This cover closes the motor end of a linear axis and holds its screw. Millimetres outward from the frame's end face; (y,z) from the middle of the frame's underside.

- Frame: 80x52.5, register 39 H7, 6 deep, at the screw (-5.75,27); dowel 4 mm, 4 proud, at (36,30); threads for M5x25 screws at (32.5,36), (31,8.5), (-30,29), (-33,7.5).
- Bearing 10x30x14, from 0.5 to 14.5, clamped at 25 N m by an M32x1 ring that ends at 20.5.
- Motor kit: seats at 23; spigot 48, for a recess 2.5 deep; four M5 at 35x46 about the screw.
- Band end: 11.8 wide, 12.8 over its feet, at y=-9.4, z=50.4 to 53, 9 long, legs 10 apart, underside z=51.8. A 12.5x6x1.5 lever presses it, under an M3x6 set screw at y=-3.4, 3.6 out.
- Buffer stem 4.6x5 at (-29.7,57.3); stop sleeve, 24 bore, begins at -5.

Loads: 650 N along the screw, 250 N across its shaft 36 out. IP40. Yearly need: 1,500.

The motor must line up with the screw, so the 48 H7 recess, the ring's thread and the 30 H7 bearing seat are cut in one set-up, in 6061-T6 flat bar. A casting would still need all these cuts.

The bearing rests on a shoulder with a 25 mm bore. At a friction of 0.15, with levers of 18 mm in the thread and 14 mm at the bearing, the ring's 25 N m press it there with 25,000 / (0.16 + 0.15 x (18 + 14)) = about 5,000 N. With the thrust, the shoulder sees (5,000 + 650) / (π/4 x (30² - 25²)) = 26 MPa; 6061-T6 yields at about 240 MPa. A spigot of 38.96 mm, 5 long, centres the cover in the frame, and the dowel's hole clocks it.

The outline is 82 mm wide and starts 0.5 mm above the frame's underside, so the frame alone rests on the machine. It rises to z = 62, which leaves 7.6 mm of metal for the M3 thread above the band's pocket. Inside the pocket an 8.4 mm anvil stands between the band's legs, so the lever clamps the strip and not its feet. The cover screws' heads are sunk 7.5 mm, clear of the motor kit.

CAD program (CadQuery, mm):

```python
"""Drive cover. x = 0 lies on the frame's end face, and outward is -x."""

from math import radians, sqrt, tan
import cadquery as cq

X = cq.Vector(1, 0, 0)
Z = cq.Vector(0, 0, 1)
PITCH = {1.6: 0.35, 3: 0.5, 4: 0.7, 5: 0.8, 6: 1.0}  # ISO metric coarse threads
DRILL_POINT = 140
FLAT = 180


class Bore:
    def __init__(self, steps, lead_in=0, point=DRILL_POINT):
        self.steps = steps  # (diameter, depth) from the mouth inward
        self.lead_in = lead_in
        self.point = point


def tapped(d, depth, lead_in=0.3):
    """A blind thread with its core hole."""
    return Bore(((d, depth), (d - PITCH[d], depth + 2 * PITCH[d])), lead_in)


SCREW_Y, SCREW_Z = -5.75, 27
SCREW_AXIS = (SCREW_Y, SCREW_Z)
BAND_Y = -9.4
COVER_W, COVER_BOTTOM, COVER_TOP = 82, 0.5, 62
DRIVE_COVER_T = 23
SHOULDER_R, SHOULDER_DROP = 35, 4  # the rounded top edge on the -y side
SHOULDER_RUN = sqrt(SHOULDER_DROP * (2 * SHOULDER_R - SHOULDER_DROP))
EDGE_R = 0.5
LEAD_IN = 0.5
REGISTER_D = 39
SPIGOT_D = REGISTER_D - 0.04
SPIGOT_L = 5
COVER_SCREWS = [(32.5, 36), (31, 8.5), (-30, 29), (-33, 7.5)]
DRIVE_HEAD_DEPTH = 7.5
COVER_SCREW_HOLE = Bore(((9.5, DRIVE_HEAD_DEPTH), (5.5, DRIVE_COVER_T)), 0, FLAT)
DOWEL_AT = (36, 30)
DOWEL_OUT = 4
DOWEL_SOCKET = Bore(((4.2, DOWEL_OUT + 1),), 0.3)
BUFFER_AT = (-29.7, 57.3)
BUFFER_SOCKET = Bore(((4.2, 6),), 0.3)
BAND_POCKET_Y, BAND_POCKET_TOP, BAND_POCKET_R = (-16.3, -0.9), 54.4, 1.3  # wider than the band and round at the corners
BAND_POCKET_BOTTOM, BAND_POCKET_DEPTH, ANVIL_W = 50.2, 9.5, 8.4  # the band is clamped on an anvil between its legs
CLAMP_SCREW_X = 3.6
CLAMP_SCREW_Y = -3.4
CLAMP_THREAD = Bore(((3, COVER_TOP - BAND_POCKET_TOP + 0.5),), 0.3, FLAT)
RECESS_D, RECESS_DEPTH = 48, 2.5
MOTOR_PITCH_Y, MOTOR_PITCH_Z = 35, 46
MOTOR_HOLES = [(SCREW_Y + a * MOTOR_PITCH_Y / 2, SCREW_Z + b * MOTOR_PITCH_Z / 2) for a, b in ((1, 1), (-1, 1), (-1, -1), (1, -1))]
MOTOR_THREAD = tapped(5, 12)
FIXED_D = 30
FIXED_W = 14
FIXED_X = 8.5
FIXED_SHOULDER_D = 25
FINE_PITCH = 1  # of the bearing ring's thread
BEARING_RING_D = 32
BEARING_RING_THREAD_L = 4
BEARING_THREAD_END = RECESS_DEPTH + BEARING_RING_THREAD_L + 1.5 * FINE_PITCH
FIXED_SEAT = Bore(
    (
        (RECESS_D, RECESS_DEPTH),
        (BEARING_RING_D, BEARING_THREAD_END),
        (BEARING_RING_D - FINE_PITCH, BEARING_THREAD_END + FINE_PITCH),
        (FIXED_D, FIXED_X + FIXED_W),
        (FIXED_SHOULDER_D, DRIVE_COVER_T + SPIGOT_L),
    ),
    LEAD_IN,
    FLAT,
)
BAND_UNDER = 51.8


def facing(point, outward):
    """A place whose z axis points outward."""
    return cq.Location(cq.Plane(origin=point, normal=outward))


def point_length(d, angle=DRILL_POINT):
    return 0 if angle == FLAT else d / 2 / tan(radians(angle / 2))


def cutter(bore):
    """The room that a hole takes, with its mouth at the origin and its depth along -z."""
    mouth, last_d = bore.steps[0][0] / 2, bore.steps[-1][0]
    outline, z = [(0, 0)], -bore.lead_in
    if bore.lead_in:
        outline.append((mouth + bore.lead_in, 0))
    for d, depth in bore.steps:
        outline += [(d / 2, z), (d / 2, -depth)]
        z = -depth
    outline.append((0, z - point_length(last_d, bore.point)))
    return cq.Workplane("XZ").polyline(outline).close().revolve(360, (0, 0, 0), (0, 1, 0))


def holes(part, bore, points, outward):
    """Cuts a hole at each point of the part."""
    tool = cutter(bore).val()
    for p in points:
        part = part.cut(cq.Workplane(obj=tool.moved(facing(p, outward))))
    return part


def cover_block():
    side = COVER_W / 2
    return (
        cq.Workplane("YZ")
        .moveTo(-side, COVER_TOP - SHOULDER_DROP)
        .lineTo(-side, COVER_BOTTOM)
        .lineTo(side, COVER_BOTTOM)
        .lineTo(side, COVER_TOP)
        .lineTo(-side + SHOULDER_RUN, COVER_TOP)
        .tangentArcPoint((-side, COVER_TOP - SHOULDER_DROP), relative=False)
        .close()
        .extrude(-DRIVE_COVER_T)
        .edges("|X")
        .edges("<Y or >Y")
        .fillet(EDGE_R)
    )


def band_pocket():
    """Room for the band's end and its clamp, with a channel for each leg."""
    (y0, y1), (left, right) = BAND_POCKET_Y, (BAND_Y + s * ANVIL_W / 2 for s in (-1, 1))
    anvil = [(left, BAND_UNDER), (right, BAND_UNDER)]
    outer = [(right, BAND_POCKET_BOTTOM), (y1, BAND_POCKET_BOTTOM), (y1, BAND_POCKET_TOP), (y0, BAND_POCKET_TOP), (y0, BAND_POCKET_BOTTOM), (left, BAND_POCKET_BOTTOM)]
    return (
        cq.Workplane("YZ")
        .polyline(anvil + outer)
        .close()
        .extrude(-BAND_POCKET_DEPTH)
        .edges("|X")
        .edges("<Z or >Z")
        .fillet(BAND_POCKET_R)
    )


spigot = (
    cq.Workplane("YZ")
    .moveTo(*SCREW_AXIS)
    .circle(SPIGOT_D / 2)
    .extrude(SPIGOT_L)
    .faces(">X")
    .edges()
    .chamfer(LEAD_IN)
)

cover = cover_block().union(spigot).cut(band_pocket())
cover = holes(cover, COVER_SCREW_HOLE, [(-DRIVE_COVER_T, *p) for p in COVER_SCREWS], -X)
cover = holes(cover, DOWEL_SOCKET, [(0, *DOWEL_AT)], X)
cover = holes(cover, BUFFER_SOCKET, [(0, *BUFFER_AT)], X)
cover = holes(cover, CLAMP_THREAD, [(-CLAMP_SCREW_X, CLAMP_SCREW_Y, COVER_TOP)], Z)
cover = holes(cover, FIXED_SEAT, [(-DRIVE_COVER_T, *SCREW_AXIS)], -X)
cover = holes(cover, MOTOR_THREAD, [(-DRIVE_COVER_T, *p) for p in MOTOR_HOLES], -X)

result = cover
```
